One handling head rides forward and back on a single ball-guide block, and this part joins the two; 25 a year. Datum: centre of the block's top; y to the rear, z up, mm.

- **Block:** 32 wide, four M3 threads 25 apart. It must sit square to the swivel drive's axis.
- **Swivel drive:** a 68 square case, 124 long, lying along y with its axis at z 42 and its rear end at y 30. M5 threads in that end at (-24, 22) and (24, -22) from the axis.
- **Cylinder rod:** M5 with a thin nut, arrives from behind on the same axis. The nut's front face is at y 50 and the thread runs 18 further forward. It pushes with 121 N.
- **Stop piece:** 16 wide, on the left at y 40, back face at x -32.5, two M4 at z 4 and 13. Blows up to 400 N, at z -24.
- **Cable clamp:** M4 in the rear at x -27, z 36.

The head's weight tips the block with 5 N·m.

The parts define an L: a deck between block and case, and a wall at the rear that takes the case, the rod and the stop. I mill it in one piece from 6061, so no joint sits in the path of the stop's blows.

The deck is 8 mm thick, which is exactly the space between block and case, and runs 144 mm so that the whole case rests on it. Four sunk M3 screws hold the block. At 25 mm spacing the 5 N·m puts about 100 N on each. A blow at the front end tips the block the same way: 400 N at z -24, against head and rod at z 42 at most, is up to 26 N·m more. The two rear screws then pull with about 630 N each, and an M3 of class 8.8 bears 2900 N. A 3 mm edge under the deck sets the block square.

The wall is 20 mm thick. The rod clamps on 12 mm of it, and a second M5 nut hides in an 8 mm recess in front, so the case can lie flat against the wall. The swivel's two M5 screws are sunk from the rear.

The stop piece sits in a groove 1.5 mm deep, whose flanks take the blows instead of the M4 screws.

The part in CadQuery (millimetres):

```python
"""Saddle. The brief's datum, the centre of the block's top, lies here at y = 99, z = 16."""

import math
import cadquery as cq

RIGHT = (1, 0, 0)
FRONT = (0, -1, 0)
UP = (0, 0, 1)
PITCH = {3: 0.5, 4: 0.7, 5: 0.8, 6: 1, 8: 1.25, 10: 1.5, 12: 1.75, 16: 2}
CORE = {3: 2.5, 4: 3.3, 5: 4.2, 6: 5, 8: 6.8, 10: 8.5, 12: 10.2, 16: 14}
CLEAR = {3: 3.4, 4: 4.5, 5: 5.5, 6: 6.6, 8: 9, 10: 11, 12: 13.5, 16: 17.5}
COUNTERBORE = {3: 6, 4: 8, 5: 10, 6: 11, 8: 14}
DRILL_POINT = math.tan(math.radians(31))  # 118 degrees
BLOCK_W = 32
BLOCK_TOP = 16
BLOCK_SCREWS = [(x, y) for x in (-12.5, 12.5) for y in (-12.5, 12.5)]
ANCHOR_T = 12
DOG = (16, 15.5)
DOG_SCREWS = (20, 29)
DOG_SEAT = 1.5
SEAT_1 = 1205
SWIVEL_Z = 1263
SADDLE_Y, SADDLE_W, SADDLE_T, SADDLE_WALL, BLOCK_1 = (5, 149), 68, 8, 20, 99
SWIVEL_SCREWS = [(-24, 22), (24, -22)]
SADDLE_CLAMP = (-27, 52)


def block(x0, x1, y0, y1, z0, z1):
    return cq.Workplane("XY", origin=(x0, y0, z0)).box(x1 - x0, y1 - y0, z1 - z0, centered=False)


def tapped(size, depth, point, way):
    """A blind thread, with the tap drill two pitches deeper."""
    floor = depth + 2 * PITCH[size]
    core = CORE[size] / 2
    return (
        cq.Workplane(cq.Plane(origin=point, xDir=way, normal=UP))
        .polyline([
            (0, 0),
            (0, size / 2),
            (depth, size / 2),
            (depth, core),
            (floor, core),
            (floor + core * DRILL_POINT, 0),
        ])
        .close()
        .revolve(360, (0, 0, 0), (1, 0, 0))
    )


DOG_GROOVE = DOG[0] + 0.06
DOG_1 = SADDLE_Y[1] - SADDLE_WALL / 2
AXIS_1 = SWIVEL_Z - SEAT_1


def make_saddle():
    (y0, y1), half, deck = SADDLE_Y, SADDLE_W / 2, BLOCK_TOP + SADDLE_T
    part = (
        block(-half, half, y0, y1, BLOCK_TOP, deck)
        .union(block(-half, half, y1 - SADDLE_WALL, y1, deck, AXIS_1 + half))
        .union(block(BLOCK_W / 2, half, y0, y1, BLOCK_TOP - 3, BLOCK_TOP))  # the guide block is laid against this edge
        .cut(tapped(4, 10, (SADDLE_CLAMP[0], y1, SADDLE_CLAMP[1]), FRONT))
    )
    part = (
        part.copyWorkplane(cq.Workplane("XY", origin=(0, BLOCK_1, deck)))
        .pushPoints(BLOCK_SCREWS)
        .cboreHole(CLEAR[3], COUNTERBORE[3], SADDLE_T - 4.5)
    )
    part = (
        part.copyWorkplane(cq.Workplane("ZX", origin=(0, y1, AXIS_1)))
        .pushPoints([(z, x) for x, z in SWIVEL_SCREWS])
        .cboreHole(CLEAR[5], COUNTERBORE[5], SADDLE_WALL - 12)
    )
    part = (
        part.copyWorkplane(cq.Workplane("XZ", origin=(0, y1 - SADDLE_WALL, AXIS_1)))
        .pushPoints([(0, 0)])
        .cboreHole(CLEAR[5], 14, SADDLE_WALL - ANCHOR_T)
    )
    part = part.cut(
        block(-half, DOG_SEAT - half, DOG_1 - DOG_GROOVE / 2, DOG_1 + DOG_GROOVE / 2, BLOCK_TOP, AXIS_1 + half)
    )
    for z in DOG_SCREWS:
        part = part.cut(tapped(4, 6, (DOG_SEAT - half, DOG_1, z), RIGHT))
    return part


result = make_saddle()
```
